- Keeps splashes and dust (IP54) out of the USB-C port of a wearable battery. The user opens it with a fingernail at every charge and must not lose it.
- The port is an opening 12.6 mm wide and 7.4 mm deep, measured from the case's seam, in a 1.6 mm plastic wall. That wall leans 15.5° from square to the port's axis.
- Keep clear for the socket's nose: 9.4 x 3.7 mm, centred 4 mm from the seam, starting 1.6 mm in from the wall's edge at the seam.
- A 2.5 mm hole through the same wall, 24 mm to one side of the port's middle and 5.5 mm from the seam, is free for holding the cover.
- Annual need: 30,000.

Silicone seals by squeeze and bends at every opening, so plug, flange and tether are one compression-moulded piece. The plug is 0.6 mm larger than the port both ways and as thick as the wall. A small barb at each end grips behind the wall.

The flange is 0.8 mm thick and follows the slope. It overhangs the port by 1.5 mm on the tether's side and 3.5 mm on the other, where the fingernail goes. A recess in the plug makes room for the socket's nose. The port's squeeze can close it by up to 0.6 mm both ways: cut to the bare 9.4 x 3.7 mm, it could shrink to 8.8 x 3.1 mm, too tight for the nose. So it is cut 10 x 4.3 mm; with the flange behind it, about 0.7 mm of rubber remains.

The tether is a strip 3 x 0.8 mm. It ends in a stem of 2.7 mm for the 2.5 mm hole, with a tapered head of 3.7 mm that is pushed through once and then holds.

The part in build123d (millimetres):

```python
"""Port cover. Plugs the charging port, with a barb behind the wall at each end; a fingernail lifts it by the longer end of its flange, and it hangs by its tether."""

from build123d import *

RUBBER_PRESS = 0.6
BEAM_HALF = 87
CASE_DEEP = 17.5
PACK_WALL, PACK_HALF, PACK_TOP = 1.6, BEAM_HALF, 89
PACK_SEAM = CASE_DEEP + PACK_WALL
PACK_ROWS = [(PACK_SEAM, PACK_HALF, 34, PACK_TOP, 11), (33.5, 86.6, 38, 88.7, 10), (48.5, 79.6, 42, 88.4, 4)]  # z, half width, bottom, top, corner cut
BMS_Z = PACK_SEAM + 1.2
BMS_T = 1.2
USB_PORT, USB_NOSE, USB_Z = (12.6, 7.4), (9.4, 3.7), BMS_Z + BMS_T + 1.6  # takes the overmould of a USB-C plug
TETHER_AT, TETHER_D = (-24, 5.5), 2.5  # the port cover's anchor


def oblong(plane, width, height, radius, at=(0, 0)):
    with BuildSketch(plane) as sketch:
        with Locations(at):
            SlotOverall(width, height) if 2 * radius >= height else RectangleRounded(width, height, radius)
    return sketch.sketch


def level(z):
    return Plane.XY.offset(z)


PORT_FACE = Plane((0, 0, 0), x_dir=(1, 0, 0), z_dir=(0, PACK_ROWS[0][2] - PACK_ROWS[1][2], PACK_ROWS[1][0] - PACK_SEAM))  # the pack's sloping underside

width, high = USB_PORT
with BuildPart() as part:
    extrude(oblong(level(-1), width + RUBBER_PRESS, high + RUBBER_PRESS, 0.5, (0, high / 2)), 6)
    split(bisect_by=PORT_FACE)
    split(bisect_by=PORT_FACE.offset(PACK_WALL), keep=Keep.BOTTOM)
    extrude(oblong(PORT_FACE, width + 5, high + 2.4, 1.5, (1, high / 2)), -0.8)
    for way in (-1, 1):
        extrude(oblong(PORT_FACE.offset(PACK_WALL), 2, 3.6, 0.5, (way * (width / 2 - 0.3), high - 2.4)), 0.8, taper=25)
    x, y = TETHER_AT
    extrude(oblong(PORT_FACE, -x, 3, 0.5, (x / 2, y)), -0.8)
    with Locations(PORT_FACE.location * Pos(x, y)):
        Cylinder(TETHER_D, 0.8, align=(Align.CENTER, Align.CENTER, Align.MAX))
        Cylinder(TETHER_D / 2 + 0.1, PACK_WALL, align=(Align.CENTER, Align.CENTER, Align.MIN))
        with Locations((0, 0, PACK_WALL)):
            Cone(TETHER_D / 2 + 0.6, TETHER_D / 2 - 0.3, 1.6, align=(Align.CENTER, Align.CENTER, Align.MIN))
    extrude(oblong(level(PACK_WALL), *(size + RUBBER_PRESS for size in USB_NOSE), 0.5, (0, USB_Z - PACK_SEAM)), 4, mode=Mode.SUBTRACT)  # the port's squeeze closes it to the nose's room

result = part.part
```
